A cart's control box hangs between posts at its left and right sides. This part joins one side of the box to its two posts. The datum is the box's side wall, at mid-distance between the posts.

- The posts are 30 mm square, 442 mm apart between centres, and their centres lie 27 mm out from the wall. Each has an M8 thread in its lower end.
- The posts' ends lie 5 mm below the box's floor. The box is lifted up to them and screwed on from below.
- The box's wall is 2 mm sheet steel, 470 mm long, centred 9 mm to one side of the datum, and rounded at its lower edge.
- The box weighs up to 40 kg. Allow 500 N per screw for jolts.
- Hands meet its ends when the box is lifted.
- 120 a year.

One leg against the wall and one under the posts makes an angle section, so I saw it from standard bar, 40 x 40 x 4 mm in S235. Nothing needs bending.

At 470 mm it laps nearly the whole length of the box's wall, and spreads the load along thin sheet. The upright leg laps the wall well above its rounded edge. The other leg reaches 40 mm out, under almost the whole post. Each screw sits 14 mm from the bar's end and 23 mm from the upright leg, so at 45° its load spreads over a strip of only 14 + 23 = 37 mm, with a section modulus of 37 × 4² / 6 = 99 mm³. With 500 N at the screw, that strip sees 500 × 23 / 99 = 116 MPa, half of S235's yield strength.

The two holes are 442 mm apart and 27 from the heel. They are 10 mm for M8 screws, so the box can shift a little to meet welded posts. The sawn ends get a 0.5 mm chamfer.

The model, in CadQuery:

```python
"""Box rail. Welded to the box's side, and screwed up against the posts' ends."""

import cadquery as cq

DECK_L = 5500
PLATE_T = 10
DECK_LIP = 8
EDGE_BREAK = 0.5
END_Y = DECK_L / 2 - DECK_LIP
INSIDE_Y = END_Y - PLATE_T
END_RIB_Y = 2260
POST = 30
POST_X = 277
POST_YS = (POST / 2 - INSIDE_Y, -END_RIB_Y - POST / 2)
RAIL, RAIL_T, RAIL_END = 40, 4, 14
CASE_W = 500
SIDES = (-1, 1)


def angle_bar(leg, wall, length):
    """Along X, with its heel on the axis and its legs along +Y and +Z."""
    return (
        cq.Workplane("YZ")
        .polyline([(0, 0), (leg, 0), (leg, wall), (wall, wall), (wall, leg), (0, leg)])
        .close()
        .extrude(length / 2, both=True)
    )


POST_SPAN = POST_YS[1] - POST_YS[0]
RAIL_HOLES = [(e * POST_SPAN / 2, POST_X - CASE_W / 2) for e in SIDES]

result = (
    angle_bar(RAIL, RAIL_T, POST_SPAN + 2 * RAIL_END)
    .faces("<X or >X")
    .edges()
    .chamfer(EDGE_BREAK)
    .copyWorkplane(cq.Workplane("XY", origin=(0, 0, RAIL_T)))
    .pushPoints(RAIL_HOLES)
    .hole(10)
)
```
